Mains noise from a 900 W supply has to be held back by common-mode chokes, two in series. Specify one.

Both mains lines pass through it, with up to 10 A in each at 100 V. It is soldered to a 1.6 mm board with four 1.5 mm holes, at the corners of a rectangle of 11 mm across and 15 mm along the case. From the centre of that rectangle, the neighbours leave 12 mm to each side across, 17 mm each way along, and 34 mm in height. A fan keeps air moving over the board at up to about 55 °C. Glue may help to hold the choke when the unit is shaken. Solder ends: 1.5 mm at most below the board. Quantity: 60,000 a year.

A wound ring keeps its field inside the core. It is bought ready wound, specified as 2 x 4.7 mH at 12 A. With 12 turns a line that is about three times what a ferrite of permeability 10,000 gives. It would take some 32,000, and ferrites end near 15,000, so a ferrite ring of this size can't meet it. The core is therefore a nanocrystalline ring that gives at least 4.7 mH / 12² = 33 µH for a single turn at 10 kHz. Under the wire it is 25.6 mm outside, 16.4 mm in the bore and 11.6 mm wide, with an epoxy coat of 0.5 mm. Some 78% of what the coat encloses is metal: 3.6 x 10.6 x 0.78 = 30 mm². That takes a permeability of some 58,000, and such tape is sold up to about 100,000. The supplier must confirm the 33 µH.

The ring is 28 mm outside, 14 mm in the bore and 14 mm wide over the wire. Lying flat it would need 28 mm across, and only 24 mm is free. It stands upright instead: 14 mm across, 28 mm along and 28 mm high.

It has 24 turns of 1.2 mm wire. Spread evenly round the bore's 44 mm circumference, they would leave live and neutral only 0.6 mm apart where the two windings meet. So each line has its own half of the ring, above its own two leads, with 3 mm between the windings at the top and at the bottom. Each turn then has 38 / 24 = 1.6 mm, so they lie in a single layer. At 10 A the wire carries 10 / 1.13 = 8.8 A/mm², which is high and relies on the moving air; its temperature must be measured.

A plinth of 14 x 21 mm, 1.5 mm thick, keeps the ring upright and the winding off the board, and gives the glue a face. Four 1.2 mm leads fit the holes and end 1.2 mm below the board.

The part in CadQuery (millimetres):

```python
"""Filter choke. A wound nanocrystalline ring, upright on a plinth, its axis along x."""

import cadquery as cq

PCB, LEAD_OUT = 1.6, 1.2
FILTER_LEADS = [(x, y, 1.2) for y in (-7.5, 7.5) for x in (5.5, -5.5)]
PLINTH = 1.5


def leads(body, pins, top):
    for x, y, d in pins:
        lead = (
            cq.Workplane("XY", origin=(x, y, top))
            .circle(d / 2)
            .extrude(-(top + PCB + LEAD_OUT))
        )
        body = body.union(lead)
    return body


outside = 28
bore = 14
width = 14
turns = 24
pins = FILTER_LEADS
wire = 1.2
# degrees from the ring's top or bottom to the next turn: 3 mm between the windings
split = 17.5

r, deep = (outside + bore) / 4, (outside - bore) / 2
turn = cq.Workplane("XY").box(deep, wire, width).edges("|Y").fillet(2 * wire)
live, neutral = (
    cq.Workplane("XY")
    .polarArray(r, start, 180 - 2 * split, turns // 2)
    .eachpoint(turn.val())
    for start in (split, 180 + split)
)
ring = (
    cq.Workplane("XY")
    .circle(outside / 2 - wire)
    .circle(bore / 2 + wire)
    .extrude(width / 2 - wire, both=True)
    .edges("%CIRCLE")
    .fillet(wire)
    .union(live)
    .union(neutral)
)
toroid = (
    ring.rotate((0, 0, 0), (0, 1, 0), 90)
    # the turns on both sides of the lower split rest in the plinth
    .translate((0, 0, PLINTH - 0.8 + outside / 2))
    .union(
        cq.Workplane("XY").box(
            width, 0.75 * outside, PLINTH, centered=(True, True, False)
        )
    )
)

result = leads(toroid, pins, 0)
```
